This plate carries the right-hand track of a solar panel washing robot and ties its front and rear cross members together. x is measured outward from the centre plane, y backward with the drive axle at 85, z from the glass.

1. Inboard face at x 258. Drive housing at (y 85, z 63.4): 40 pilot, four M5 at 45° on a 52 circle.
2. Three M10 roller axles at y 245, 405, 565, z 34.5. One roller may take 320 N upward at x 305.
3. Idler axle, 15 mm, at (735, 63.4), adjustable 8 mm each way.
4. M6 spacers at (280, 95), (540, 95), (665, 90).
5. Front member's face at y −16: M6 at (x 236; z 60, 92). Rear member's face at y 810: M6 at (236, 100), tensioning screw M6 at (230, 63.4), and two M6 at (246; 51.9, 74.9) that share 1.3 kN, rearward or sideways, from a safety rope.
6. Room: x 196 to 269, z 15 to 119.
7. Wet, outdoors; 200 a year.

The overhung rollers decide the thickness. 320 N acting 43 mm outside the plate bends it with 13.8 N m around a single axle hole. At 4 mm the stress is an estimated 141 MPa against a yield of 160, still to be tested.

Both ends need flanges to meet the cross members, so the plate is laser cut and folded from 5052-H32, which takes a 5 mm inner radius at this thickness. The flanges turn inboard, away from the track, and reach in to x 219.

The web runs from z 21 to 112. Four 90 × 44 windows take out weight above the roller axles and leave full material beside them for the spacers. The idler's slot is 15.3 mm wide.

The two rope bolts sit less than 4 mm from the rear bend, where a cut hole would stretch, so they are drilled after folding. The lower edge is broken for hands, then the plate is powder coated.

The model, in FreeCAD:

```python
"""Right inner plate. Here x runs to the robot's left, so the plate lies at negative x: 258 outward is x = -258."""

import math
import FreeCAD as App
import Part
from FreeCAD import Vector

X = Vector(1, 0, 0)
Y = Vector(0, 1, 0)
Z = Vector(0, 0, 1)
SIDES = (1, -1)
CLEAR = {3: 3.4, 4: 4.5, 5: 5.5, 6: 6.6, 8: 9.0, 10: 10.5, 12: 13}  # clearance holes
SHAFT_D = 15
SHEET = 2
FRONT = -18
TUB_Y1 = 810
INNER_X, INNER_Z0, INNER_Z1, INNER_FLANGE = 258, 21, 112, 43  # inner side plates
INNER_T, INNER_R = 4, 5  # their thickness and inner bend radius: they carry the overhung road rollers
INNER_WINDOWS, INNER_WINDOW, INNER_WINDOW_Z = (195, 350, 470, 600), (90, 44), 78
LINK_X, LINK_Z, REAR_LINK_Z = 236, (60, 92), (100,)  # screws through members and inner plates
TUB_SPACERS = ((280, 95), (540, 95))
FRAME_SPACER = (665, 90)
BELT_PITCH, WHEEL_TEETH, BELT_TEETH = 10, 36, 166  # T10 belt to DIN 7721
BELT_LAND = 0.93
BELT_BACK = 2
BELT_TOOTH = 2.5
TREAD = 5
PITCH_R = WHEEL_TEETH * BELT_PITCH / (2 * math.pi)
WHEEL_R = PITCH_R - BELT_LAND
AXLE_Z = WHEEL_R + BELT_BACK + TREAD
DRIVE_Y = 85
WHEELBASE = (BELT_TEETH - WHEEL_TEETH) * BELT_PITCH / 2
IDLER_Y = DRIVE_Y + WHEELBASE
GEARBOX_PILOT = 40
GEARBOX_CIRCLE = 52
TENSION = 8
DRAW_X = 230
ROAD_D = 50
ROAD_Y = [DRIVE_Y + 16 * BELT_PITCH * k for k in (1, 2, 3)]
ROAD_Z = TREAD + BELT_BACK + BELT_TOOTH + ROAD_D / 2
TETHER_Z = AXLE_Z
TETHER_BOLT_X = 246
TETHER_BOLTS = 23


def holes(shape, d, depth, way, *points):
    return shape.cut([Part.makeCylinder(d / 2, depth, Vector(*p), way) for p in points])


def circle_of(d, count, start=0):
    angles = [math.radians(start + 360 * k / count) for k in range(count)]
    return [(d / 2 * math.cos(a), d / 2 * math.sin(a)) for a in angles]


def slot(x, y, z, spacing, d, depth):
    """A slot along y, cut toward +x; spacing is between the centres of its ends."""
    h, r = spacing / 2, d / 2
    a, b = Vector(x, y - h, z - r), Vector(x, y + h, z - r)
    c, e = Vector(x, y + h, z + r), Vector(x, y - h, z + r)
    wire = Part.Wire([
        Part.LineSegment(a, b).toShape(),
        Part.Arc(b, Vector(x, y + h + r, z), c).toShape(),
        Part.LineSegment(c, e).toShape(),
        Part.Arc(e, Vector(x, y - h - r, z), a).toShape(),
    ])
    return Part.Face(wire).extrude(X * depth)


def folded_sheet(face, tip, y0, y1, z0, z1, t, r):
    """A flat with a square fold at each end, drawn as one section and extruded upward."""
    bend = r + t
    xc, ya, yb = face + bend, y0 + bend, y1 - bend  # bend centres

    def line(a, b):
        return Part.LineSegment(Vector(*a, z0), Vector(*b, z0)).toShape()

    def arc(a, yc, radius, side, b):
        k = radius * math.sqrt(0.5)
        middle = Vector(xc - k, yc + side * k, z0)
        return Part.Arc(Vector(*a, z0), middle, Vector(*b, z0)).toShape()

    section = Part.Wire([
        line((tip, y0), (xc, y0)),
        arc((xc, y0), ya, bend, -1, (face, ya)),
        line((face, ya), (face, yb)),
        arc((face, yb), yb, bend, 1, (xc, y1)),
        line((xc, y1), (tip, y1)),
        line((tip, y1), (tip, y1 - t)),
        line((tip, y1 - t), (xc, y1 - t)),
        arc((xc, y1 - t), yb, r, 1, (face + t, yb)),
        line((face + t, yb), (face + t, ya)),
        arc((face + t, ya), ya, r, -1, (xc, y0 + t)),
        line((xc, y0 + t), (tip, y0 + t)),
        line((tip, y0 + t), (tip, y0)),
    ])
    return Part.Face(section).extrude(Z * (z1 - z0))


def motor_screws():
    return circle_of(GEARBOX_CIRCLE, 4, 45)


def tether_bolts(*sides):
    return [(s * TETHER_BOLT_X, TETHER_Z + k * TETHER_BOLTS / 2) for s in sides for k in SIDES]


def inner_plate_blank():
    face = -(INNER_X + INNER_T)
    y0, y1 = FRONT + SHEET, TUB_Y1
    plate = folded_sheet(face, face + INNER_FLANGE, y0, y1, INNER_Z0, INNER_Z1, INNER_T, INNER_R)

    length, width = INNER_WINDOW
    slots = [slot(face, y, INNER_WINDOW_Z, length - width, width, INNER_T) for y in INNER_WINDOWS]
    slots.append(slot(face, IDLER_Y, AXLE_Z, 2 * TENSION, SHAFT_D + 0.3, INNER_T))
    plate = plate.cut(slots)

    for y, way, link_z in ((y0, Y, LINK_Z), (y1, -Y, REAR_LINK_Z)):
        plate = holes(plate, CLEAR[6], INNER_T, way, *[(-LINK_X, y, z) for z in link_z])
    plate = holes(plate, CLEAR[6], INNER_T, -Y, (-DRAW_X, y1, AXLE_Z))
    plate = holes(plate, GEARBOX_PILOT + 0.4, INNER_T, X, (face, DRIVE_Y, AXLE_Z))
    plate = holes(plate, CLEAR[5], INNER_T, X, *[(face, DRIVE_Y + u, AXLE_Z + v) for u, v in motor_screws()])
    plate = holes(plate, CLEAR[6], INNER_T, X, *[(face, *p) for p in (*TUB_SPACERS, FRAME_SPACER)])
    plate = holes(plate, CLEAR[10], INNER_T, X, *[(face, y, ROAD_Z) for y in ROAD_Y])
    return plate


def make_right_inner_plate():
    plate = inner_plate_blank()
    return holes(plate, CLEAR[6], INNER_T, -Y, *[(x, TUB_Y1, z) for x, z in tether_bolts(-1)])  # near the bend, so drilled after folding


result = make_right_inner_plate()
Part.show(result)
```
